The lantern's roof is an onion dome over a projecting cornice, in six equal sides; 360,000 sides a year. Datum: the tops of the corner posts, on the lantern's axis.

The posts' inner faces are 39.5 mm out, and their legs cover 15.5 to 22.5 mm from each side's middle. The roof is fixed behind them, in the top 6 mm of their height, except beside the door, where one leg goes behind the roof. At the peak it bears on an M4 nut, 7 mm across flats, whose top face is 72.5 mm up, and must keep the nut from turning. A bell-shaped cap, 12.2 mm inside at its rim, comes down over the peak to 69.4 mm.

The lantern hangs from the nut: 15 N in all, 2.5 N per side. Hot gas from a 35 W flame needs at least 100 mm² of outlet per side, and the light should throw a pattern. Stay within 60 mm of the axis.

Apart from one small tab's, every bend runs straight across the panel, so all holes can be punched in flat 0.5 mm DC01 strip and keep their shape. That suits a progressive die, which this quantity pays for.

From the bottom, a 6 mm rail goes behind the posts. Then a half-round cornice swells out 6.4 mm, with three 6 x 8 mm slots: 144 mm² of outlet. The dome curves in through 56 degrees and back through 38. A flower of eight petals and three leaves pierce it for the light.

The tip turns in flat for 1.2 mm over the nut. At 2.5 N it bends at about 20 MPa. Beside the nut's top face the six spire walls stand closer to the axis than its corners, so it cannot turn.

The sides are mitred to meet their neighbours with a 0.18 mm seam. Above the cornice a tab 4.2 mm wide reaches behind the next panel, which gives a hidden lap for a spot weld.

The model, in FreeCAD:

```python
"""Roof panel.

y runs up from the rail's foot, 6 mm below the tops of the posts.
z runs in towards the lantern's axis from the rail's outer face, 39.5 mm out.
"""

import FreeCAD as App
import Part
from FreeCAD import Vector
from math import cos, degrees, radians, sin, tan

T = 0.5  # sheet
BEND_R = 0.5
FOLD = BEND_R + T  # what a square bend adds to a leg
TAN30, COS30 = tan(radians(30)), cos(radians(30))
APOTHEM = 40  # axis to the outside of the posts
RAIL_FACE = APOTHEM - T
RAIL_Z = 110
POST_Z = 116
SEAM = 0.18
CORNICE_R = 6  # the half-round is three bends with a sheet's thickness between them
CORNICE = [(-75, 1), T, (27, CORNICE_R), T, (86, CORNICE_R), T, (27, CORNICE_R), T, (-65, 1)]
DOME = [5.5, (56, 28), 13.2, (-38, 28), 6.5]
TIP = [(72, BEND_R), 1.2]  # under the cap it turns in and lies on the finial's nut
ROOF = [POST_Z - RAIL_Z, *CORNICE, *DOME, *TIP]
LAP_W, LAP_L, LAP_NOTCH = 4.2, 6, 0.6  # above the cornice a tab reaches behind the next panel
SLOT_W, SLOT_H, SLOT_PITCH, SLOT_AT = 6, 8, 15, 16.3
FLOWER_AT, LEAVES_AT, LEAF_ANGLE = 44, 64, 42
SHORT_PETAL, LONG_PETAL = (2.6, 10.4, 2.4), (3.4, 14.8, 3.3)  # from, to, width, before the tips are rounded
PUNCH_R = 0.3

X_AXIS, Z_AXIS = Vector(1, 0, 0), Vector(0, 0, 1)


def flat_length(step):
    if not isinstance(step, tuple):
        return step
    angle, radius = step
    return radians(abs(angle)) * (radius + k_factor(radius) * T)


def k_factor(radius):
    return 0.38 if radius <= T else 0.43 if radius <= 3 * T else 0.5


def developed(strip):
    return sum(map(flat_length, strip))


def along(strip, distance):
    """The place of the strip's underside at a distance along its blank."""
    place = App.Placement()
    for step in strip:
        share = min(max(distance / flat_length(step), 0), 1)
        distance -= flat_length(step)
        if isinstance(step, tuple):
            centre = step[1] + T if step[0] > 0 else -step[1]
            turn = App.Rotation(X_AXIS, step[0] * share)
            place = place * App.Placement(Vector(0, 0, 0), turn, Vector(0, 0, centre))
        else:
            place = place * App.Placement(Vector(0, step * share, 0), App.Rotation())
    return place


def point(strip, distance, up=0):
    """(y, z) of the strip there, so far up from its underside."""
    p = along(strip, distance).multVec(Vector(0, 0, up))
    return p.y, p.z


def bent(strip, width):
    """The strip as a solid of one width, about x = 0."""
    length = developed(strip)
    steps = [(step, developed(strip[:i]), developed(strip[:i + 1])) for i, step in enumerate(strip)]
    # out along the underside, across the sheet and back along the top
    path = [(step, start, end, 0) for step, start, end in steps]
    path += [(T, length, length, T)]
    path += [(step, end, start, T) for step, start, end in reversed(steps)]
    path += [(T, 0, 0, 0)]

    edges = []
    here = Vector(-width / 2, *point(strip, 0))
    for step, start, end, up in path:
        there = Vector(-width / 2, *point(strip, end, up))
        if isinstance(step, tuple):
            middle = Vector(-width / 2, *point(strip, (start + end) / 2, up))
            edges.append(Part.Arc(here, middle, there).toShape())
        else:
            edges.append(Part.LineSegment(here, there).toShape())
        here = there
    return Part.Face(Part.Wire(edges)).extrude(Vector(width, 0, 0))


def petal(size, centre, angle):
    """A petal hole as (punch, x, place along the strip, angle)."""
    start, end, width = size
    length, middle = end - start, (start + end) / 2
    half = [(0, -length / 2), (width / 2, -length / 5), (width / 2, length / 5)]
    corners = [Vector(x, y, -3) for x, y in half + [(-x, -y) for x, y in half]]
    punch = Part.Face(Part.makePolygon(corners + corners[:1])).extrude(Vector(0, 0, 6))

    # the upright edges are the ones centred on z = 0
    sides = [e for e in punch.Edges if abs(e.CenterOfMass.z) < 1 and abs(e.CenterOfMass.x) > 0.1]
    punch = punch.makeFillet(0.6 * length, sides)
    tips = [e for e in punch.Edges if abs(e.CenterOfMass.z) < 1 and abs(e.CenterOfMass.x) < 0.1]
    punch = punch.makeFillet(PUNCH_R, tips)
    return punch, -middle * sin(radians(angle)), centre + middle * cos(radians(angle)), angle


FLOWER = [petal(LONG_PETAL if i % 2 else SHORT_PETAL, FLOWER_AT, 45 * i) for i in range(8)]
LEAVES = [petal(SHORT_PETAL if i else LONG_PETAL, LEAVES_AT, LEAF_ANGLE * i) for i in (-1, 0, 1)]
LAP_AT = developed(ROOF[:-len(DOME + TIP)]) + DOME[0] / 2
LAP = [(RAIL_FACE - point(ROOF, LAP_AT)[1] - FOLD) * TAN30 - T / COS30, (60, BEND_R), LAP_L]

panel = bent(ROOF, 2 * APOTHEM)

slot_foot = along(ROOF, SLOT_AT - SLOT_H / 2)
for x in (-SLOT_PITCH, 0, SLOT_PITCH):
    foot = Part.Face(Part.makePolygon([
        Vector(x - SLOT_W / 2, 0, -2 * T),
        Vector(x + SLOT_W / 2, 0, -2 * T),
        Vector(x + SLOT_W / 2, 0, 2 * T),
        Vector(x - SLOT_W / 2, 0, 2 * T),
        Vector(x - SLOT_W / 2, 0, -2 * T),
    ]))
    slot = foot.revolve(Vector(0, 0, CORNICE_R + T), X_AXIS, degrees(SLOT_H / (CORNICE_R + T / 2)))
    slot.Placement = slot_foot
    panel = panel.cut(slot)

for punch, x, at, angle in FLOWER + LEAVES:
    punch.Placement = along(ROOF, at) * App.Placement(Vector(x, 0, 0), App.Rotation(Z_AXIS, angle))
    panel = panel.cut(punch)

# mitred seams
apex = Vector(0, -100, RAIL_FACE - SEAM)
wedge = Part.Face(Part.makePolygon([
    apex,
    apex + Vector(-APOTHEM, 0, -APOTHEM / TAN30),
    apex + Vector(APOTHEM, 0, -APOTHEM / TAN30),
    apex,
])).extrude(Vector(0, 200, 0))
panel = panel.common(wedge)

lap_place = along(ROOF, LAP_AT) * App.Placement(Vector(0, 0, 0), App.Rotation(Z_AXIS, -90))
notch = Part.makeBox(LAP_W + 2 * LAP_NOTCH, LAP_L, 4 * T)
notch.Placement = lap_place * App.Placement(
    Vector(-LAP_W / 2 - LAP_NOTCH, LAP[0] - T, -2 * T), App.Rotation()
)
lap = bent(LAP, LAP_W)
lap.Placement = lap_place
panel = panel.cut(notch).fuse(lap).removeSplitter()

result = panel
Part.show(result)
```
